- Holds a rubber bush that grips a robot's three cables where they leave a joint or link, so no twist or pull reaches their plugs.
- Bush: needs a 14 mm round hole in a sheet of about 1.5 mm; its rim is 17 mm across.
- Seats: two M3 threads 38 mm apart, with the hole midway. In most places the part rests on two spacers, 6 mm across.
- Tightest room: a round bore 50 mm across.
- Load: a 50 N tug during fitting, then cable twist of one turn each way.
- Dry, inside a sealed arm, close to cable insulation.
- 2,100 a year.

Two screws and one hole make this a flat plate. It is laser cut from 1.5 mm 5052, the thickness that the bush grips, and tumbled so that no edge cuts insulation.

A 26 mm hub surrounds the 14 mm hole, which leaves 6 mm of metal on each side. Straight flanks run from the hub to two 7 mm ears with 3.4 mm holes. Over the ears the plate is 45 mm long, which leaves 2.5 mm at each end in the 50 mm bore.

The weakest section is across the hole. A 50 N tug in mid-span gives 50 × 38 / 4 = 475 Nmm on 12 × 1.5² / 6 = 4.5 mm³, or 106 MPa. 5052-H32 carries that without staying bent.

The model, in CadQuery:

```python
"""Cable anchor. A bush in its middle grips the harness."""

import math
import cadquery as cq

CLEAR = {2.5: 2.9, 3: 3.4, 4: 4.5, 5: 5.5, 6: 6.6, 8: 9, 10: 11}
BUSH_D = 14
ANCHOR_T = 1.5
ANCHOR_HUB = 26
ANCHOR_EAR = 7
ANCHOR_M = 3
ANCHOR_PITCH = 38


def sin(angle):
    return math.sin(math.radians(angle))


def cos(angle):
    return math.cos(math.radians(angle))


def anchor_corners(pitch):
    """Where the four straight flanks meet hub and ears, anticlockwise from the hub's lower right."""
    hub, ear = ANCHOR_HUB / 2, ANCHOR_EAR / 2
    lean = math.degrees(math.acos((hub - ear) / (pitch / 2)))
    flank = [(hub * cos(lean), hub * sin(lean)), (pitch / 2 + ear * cos(lean), ear * sin(lean))]
    half = [*((x, -y) for x, y in flank), *flank[::-1]]
    return [*half, *((-x, -y) for x, y in half)]


pitch = ANCHOR_PITCH
corners = anchor_corners(pitch)
tip = pitch / 2 + ANCHOR_EAR / 2

anchor = (
    cq.Workplane("XY")
    .moveTo(*corners[0])
    .lineTo(*corners[1])
    .threePointArc((tip, 0), corners[2])
    .lineTo(*corners[3])
    .threePointArc((0, ANCHOR_HUB / 2), corners[4])
    .lineTo(*corners[5])
    .threePointArc((-tip, 0), corners[6])
    .lineTo(*corners[7])
    .threePointArc((0, -ANCHOR_HUB / 2), corners[0])
    .close()
    .extrude(ANCHOR_T)
    .faces(">Z")
    .workplane(origin=(0, 0, ANCHOR_T))
    .hole(BUSH_D)
    .faces(">Z")
    .workplane(origin=(0, 0, ANCHOR_T))
    .pushPoints([(pitch / 2, 0), (-pitch / 2, 0)])
    .hole(CLEAR[ANCHOR_M])
)

result = anchor
```
